Design the top-row signal contact of a right-angle board connector: it joins a 0.64 mm square pin, which comes in level at z 9.06 and ends at y 6.5, to a plated 1.0 mm hole straight below y 19.22 (y from the connector's face, z from the board, x from the contact's middle). It carries 2.5 A with under 30 K of rise, should touch the pin at about y 4.6, and goes in from the rear, 800,000 a year. The pin comes through a 0.76 mm square hole that ends at y 3.6. From there the plastic passage grows from 1.58 wide and 0.46 high to 1.66 x 0.54 at y 8.4, then is 1.68 x 0.56 to y 10.5, with room about 1 mm square along its middle for the pin; behind that the way down is a slot that is 0.9 wide near the hole, where a plastic step stops the contact at y 19.02 and an underside at z 2.8 pushes it into the board with 25 N. The board can't be heated, and identical contacts stand 2.54 mm to each side, with at least 0.6 mm of air between them.

The pin arrives level and the hole lies below, so a flat fork with its leg bent down does the job in one strip. I stamp it from 0.4 mm phosphor bronze in a progressive die, with gold at the crests and tin on the tail.

The tines are 0.36 mm wide at the root, and their 0.44 mm gap opens by 0.1 mm a side: 3 × 110,000 × 0.00156 × 0.1 / 4.1³ = 0.75 N. Behind the crests the slot widens to 0.6 mm, so the pin touches only gold. Barbs 1.84 mm across bite the 1.68 mm passage.

The leg cuts the corner by 4.5 mm with two 45° bends, which saves about 2.6 mm of path and its heat. The inside radius is 0.8 mm, twice the thickness.

A shoulder 1.64 mm wide takes the push; neighbours stand 0.9 mm apart, 0.7 leaning together. Below it a slotted eye, 1.15 mm wide, closes in the hole.

CAD program (CadQuery, mm):

```python
"""Signal contact D."""

import math
import cadquery as cq

PITCH = 2.54
AXIS_Z = 5.25  # middle of the mating face
ROW_Z = [AXIS_Z + (i - 1.5) * PITCH for i in range(4)]
SIGNAL_TAIL_Y = [11.6 + i * PITCH for i in range(4)]
TINE_CREST = 4.6
FLANGE_Y = 10.5
SHOULDER_Z = (0.4, 1.85, 2.3, 2.75)
PIN_HOLE = 0.76
GRIP_W = 1.68
GRIP_Y = 8.4
TAIL_LENGTH, TAIL_NECK, TAIL_EYE, TAIL_LEG, TAIL_TIP = 3.0, 0.8, 1.15, 0.33, 0.3  # for a hole of 1.0 (0.94 to 1.09); about 25 N
EYE_L, EYE_BELLY = 2.4, 0.5
CORNER_R = 0.2
EYE_R = 0.06
BLEND_R = 1.0
BARB, BARB_RELIEF, BARB_BACK = 0.08, 0.2, 0.1  # the barbs plough their own seat
SIGNAL_T, SIGNAL_R = 0.4, 0.8  # strip and inside bend radius
TINE_TIP, TINE_ROOT, TINE_W, BARB_Y = 3.9, 9.0, 0.36, (9.2, 10.0)
FORK_MOUTH, FORK_GAP, FORK_SLOT, FORK_TIP_W = PIN_HOLE + 0.1, 0.4, 0.7, 1.22  # the tips hide behind the pin hole's rim; the crests' radii open the gap to 0.44
FORK_RELIEF, TINE_HEEL = 0.6, TINE_CREST + 0.8  # the slot widens behind the crests, so that only their gold touches the pin
LEG_W, LEG_SLANT = 0.7, 1.5  # each row cuts its corner by one slant more than the row below
SHOULDER_GAP = 0.9  # air between neighbours' shoulders, where no plastic parts them; it withstands 1000 V AC
SHOULDER_W = PITCH - SHOULDER_GAP

row = 3  # row 0 is the lowest
y, z, slant = SIGNAL_TAIL_Y[row], ROW_Z[row], row * LEG_SLANT


def corners(points):
    """A face inside the points (u, v, corner radius)."""
    outline = [(u, v) for u, v, _ in points]
    face = cq.Sketch().polygon(outline + outline[:1])
    for u, v, radius in points:
        if radius:
            face = face.vertices(cq.selectors.NearestToPointSelector((u, v, 0))).fillet(radius).reset()
    return face


def both_sides(edge):
    return edge + [(-w, v, r) for w, v, r in reversed(edge)]


# One edge of the press-in tail, from its root to its tip: (half width, z, corner radius)
top, bottom = (EYE_BELLY - EYE_L) / 2, -(EYE_BELLY + EYE_L) / 2
tail_edge = [
    (TAIL_NECK / 2, 0, 0),
    (TAIL_EYE / 2, top, BLEND_R),
    (TAIL_EYE / 2, bottom, BLEND_R),
    (TAIL_NECK / 2, -EYE_L, BLEND_R),
    (TAIL_TIP / 2, -TAIL_LENGTH, 0),
]

# The slot in the tail, which leaves two legs of even width
eye_edge = [
    (TAIL_NECK / 2 - TAIL_LEG, 0, EYE_R),
    (TAIL_EYE / 2 - TAIL_LEG, top, BLEND_R),
    (TAIL_EYE / 2 - TAIL_LEG, bottom, BLEND_R),
    (TAIL_NECK / 2 - TAIL_LEG, -EYE_L, EYE_R),
]

# One half of the signal socket, from the root of its slot to its leg: (half width, y, corner radius)
tine, barb = FORK_SLOT / 2 + TINE_W, GRIP_W / 2 + BARB
fork_edge = [
    (FORK_SLOT / 2, TINE_ROOT, 0.3),
    (FORK_RELIEF / 2, TINE_HEEL, BLEND_R),
    (FORK_GAP / 2, TINE_CREST, BLEND_R),
    (FORK_MOUTH / 2, TINE_TIP, 0),
    (FORK_TIP_W / 2, TINE_TIP, 0.1),
    (tine, GRIP_Y, 0),
    (barb, BARB_Y[0], 0),
    (barb - BARB_RELIEF, BARB_Y[0] + BARB_BACK, 0.1),
    (barb, BARB_Y[1], 0),
    (LEG_W / 2, BARB_Y[1] + BARB_BACK, CORNER_R),
    (LEG_W / 2, FLANGE_Y, 0),
]

# One edge of the signal tail with the shoulder that the plastic stops and presses on
shoulder_edge = [
    (LEG_W / 2, SHOULDER_Z[row], 0),
    (SHOULDER_W / 2, SHOULDER_Z[row], 0.1),
    (SHOULDER_W / 2, 0, 0.1),
    *tail_edge,
]

# The signal leg seen from the side, (y, z, bend radius), from the passage to the board and back
half = SIGNAL_T / 2
mitre = half * math.tan(math.radians(22.5))  # the leg turns down in two bends of 45 degrees
leg_outline = [
    (FLANGE_Y, z + half, 0),
    (y - slant + mitre, z + half, SIGNAL_R + SIGNAL_T),
    (y + half, z - slant + mitre, SIGNAL_R + SIGNAL_T),
    (y + half, 0, 0),
    (y - half, 0, 0),
    (y - half, z - slant - mitre, SIGNAL_R),
    (y - slant - mitre, z - half, SIGNAL_R),
    (FLANGE_Y, z - half, 0),
]

# A barbed fork, a leg bent down through a right angle and a press-in tail
fork = (
    cq.Workplane("XY", origin=(0, 0, z))
    .placeSketch(corners(both_sides(fork_edge)))
    .extrude(SIGNAL_T / 2, both=True)
)
leg = cq.Workplane("YZ").placeSketch(corners(leg_outline)).extrude(LEG_W / 2, both=True)
eye = (
    cq.Workplane("XZ", origin=(0, y, 0))
    .placeSketch(corners(both_sides(eye_edge)))
    .extrude(SIGNAL_T, both=True)
)
tail = (
    cq.Workplane("XZ", origin=(0, y, 0))
    .placeSketch(corners(both_sides(shoulder_edge)))
    .extrude(SIGNAL_T / 2, both=True)
    .cut(eye)
)

result = fork.union(leg).union(tail)
```
